At each end of a hollow steel beam, an M6 screw with a washer stops a sliding arm; it reaches 8.4 mm below the beam's top face and its head may take 1 kN sideways. The beam's wall is only 3 mm thick, so the screw needs a threaded seat in it. The hole for that seat is 10.1 mm, with a 2 mm chamfer outside, and lies 9.5 mm from the beam's end, where a 3 mm cap closes the tube. Inside, the tube is 34 mm high. It serves as a vacuum tank at −80 kPa and is hot-dip galvanised. Nothing but the screw may stand above the top face, because the arm slides on over it. The maker needs 400 seats a year.

A through thread would leak into the tank, so the seat is a blind bush. It is turned from S235 bar, tapped and parted off; this steel welds and galvanises well with the beam's S355.

A 10 mm spigot fills the wall's hole and ends flush with the top face. Below it the body is 12 mm in diameter, so a 1 mm shoulder bears on the wall from inside and the screw cannot pull the bush out. A 0.5 mm chamfer at the spigot's top, with the one round the hole, makes room for a weld that can be dressed flat.

The bush is 16 mm long. Its M6 thread is 10.5 mm deep, enough for 8.4 mm of screw, and about 2 mm of steel remains under the drill's point. Galvanising clogs the thread with zinc, so it is cleared afterwards with a 5 mm drill, no deeper than 12.5 mm, and an M6 tap. The 6 mm body radius clears the end cap by 0.5 mm.

The model, in CadQuery:

```python
"""Stop bush. Takes a stop screw; set into the beam's top from inside, and welded from outside"""

from math import radians, tan
import cadquery as cq

LEAD_IN = 0.5  # chamfer round the spigot's top
BEAM_WALL = 3
STOP_BUSH = (12, 10, 16, 10.5)  # body, spigot, length, depth of thread; it is blind, to keep the beam airtight


def drilled(d, depth, tap, tap_depth):
    """A blind hole with the drill's point, and its thread at the major diameter."""
    return (
        cq.Workplane("XZ")
        .polyline([
            (0, 0),
            (tap / 2, 0),
            (tap / 2, -tap_depth),
            (d / 2, -tap_depth),
            (d / 2, -depth),
            (0, -depth - d / 2 / tan(radians(59))),
        ])
        .close()
        .revolve(360, (0, 0, 0), (0, 1, 0))
    )


body, spigot, length, thread_depth = STOP_BUSH
result = (
    cq.Workplane("XY", origin=(0, 0, -length))
    .circle(body / 2)
    .extrude(length - BEAM_WALL)
    .faces(">Z")
    .workplane()
    .circle(spigot / 2)
    .extrude(BEAM_WALL)
    .faces(">Z")
    .chamfer(LEAD_IN)
    .cut(drilled(5, thread_depth + 2, 6, thread_depth))
)
```
